Inside each track frame of a small crawler, a hydraulic tensioner pushes the front idler forward. Your part is the wall it pushes against. The worst push is 29 kN, when a stone gets into the track.

Use the track's centreline and the ground as datum. The frame's side plates have inner faces 90 mm either side, and its roof has its underside at z = 222. Below, guide horns on the moving track can rise to z = 90. The tensioner's axis is at z = 160. Its flange, 108 wide, 76 high and 15 thick, sits on your front face, with four M10 threads at ±42 across and ±22 up and down. Its 60 mm barrel runs on rearward through you. Four guide rails for the idler butt against the front face beside the flange. Mud everywhere. 120 a year.

The wall takes a rearward push of 29 kN and passes it into both side plates. It is a flat plate of 12 mm S355, laser cut to 180 × 127 mm, so it fills the frame from side to side and is welded along both. The top meets the roof. The bottom stops at z = 95, 5 mm above the highest reach of the horns.

With the flange on the front face, the push presses it onto the plate. The four M10 screws, through 11 mm holes from behind, only hold it in place.

If the flange loads the plate at its screw lines, 48 mm from each side, and the welded sides hold it rigid, the edge moment is 14.5 × 48 × 132/180 = 510 N m. On 127 × 12 mm that is 167 MPa. The side plates do give a little, so the middle will carry more than this suggests. The thick flange helps there, and a test at 29 kN should confirm it. The 63 mm hole leaves 1.5 mm round the barrel.

CAD program (build123d, mm):

```python
"""Bulkhead."""

from math import acos, sin, tan
from build123d import *

BOTH = (1, -1)
CUT = Mode.SUBTRACT
CLEAR = {3: 3.4, 4: 4.5, 5: 5.5, 6: 6.6, 8: 9, 10: 11, 12: 13.5, 16: 17.5}
FLANGE_BOLTS = [(a * 42, b * 22) for a in BOTH for b in BOTH]
CARCASS = 22
LUG_HEIGHT = 25
FRAME_HALF, FRAME_T = 100, 10
FRAME_IN = FRAME_HALF - FRAME_T
IDLER_R = 103
IDLER = (-651.5, LUG_HEIGHT + CARCASS + IDLER_R)
BULKHEAD_Y = -420
TENSION_Z = IDLER[1] + 10
TENSION_BORE = 50
ROOF_Z = 222


def outline(*corners):
    """A face through corners (u, v) or (u, v, radius)."""
    points, ends, edges = [Vector(c[0], c[1]) for c in corners], [], []
    for k, (corner, p) in enumerate(zip(corners, points)):
        r = corner[2] if len(corner) > 2 else 0
        a, b = (points[k - 1] - p).normalized(), (points[(k + 1) % len(points)] - p).normalized()
        half = acos(max(-1, min(1, a.dot(b)))) / 2
        ends.append((p + a * r / tan(half), p + b * r / tan(half)))
        if r:
            edges.append(Edge.make_three_point_arc(ends[k][0], p + (a + b).normalized() * (r / sin(half) - r), ends[k][1]))
    edges += [Edge.make_line(ends[k - 1][1], ends[k][0]) for k in range(len(ends)) if (ends[k - 1][1] - ends[k][0]).length > 1e-6]
    return Face(Wire(edges))


def mirrored(*corners):
    """The corners of a left half, followed by those of the right half."""
    return [*corners, *((-c[0], *c[1:]) for c in corners[::-1])]


def shifted(centre, points):
    return [(centre[0] + u, centre[1] + v) for u, v in points]


def holes(d, points):
    with Locations(*points):
        Circle(d / 2, mode=CUT)


with BuildPart() as part:
    with BuildSketch(Plane.XZ.offset(-BULKHEAD_Y)):
        add(outline(*mirrored((FRAME_IN, 95), (FRAME_IN, ROOF_Z))))
        holes(TENSION_BORE + 13, [(0, TENSION_Z)])
        holes(CLEAR[10], shifted((0, TENSION_Z), FLANGE_BOLTS))
    extrude(amount=-12)

result = part.part
```
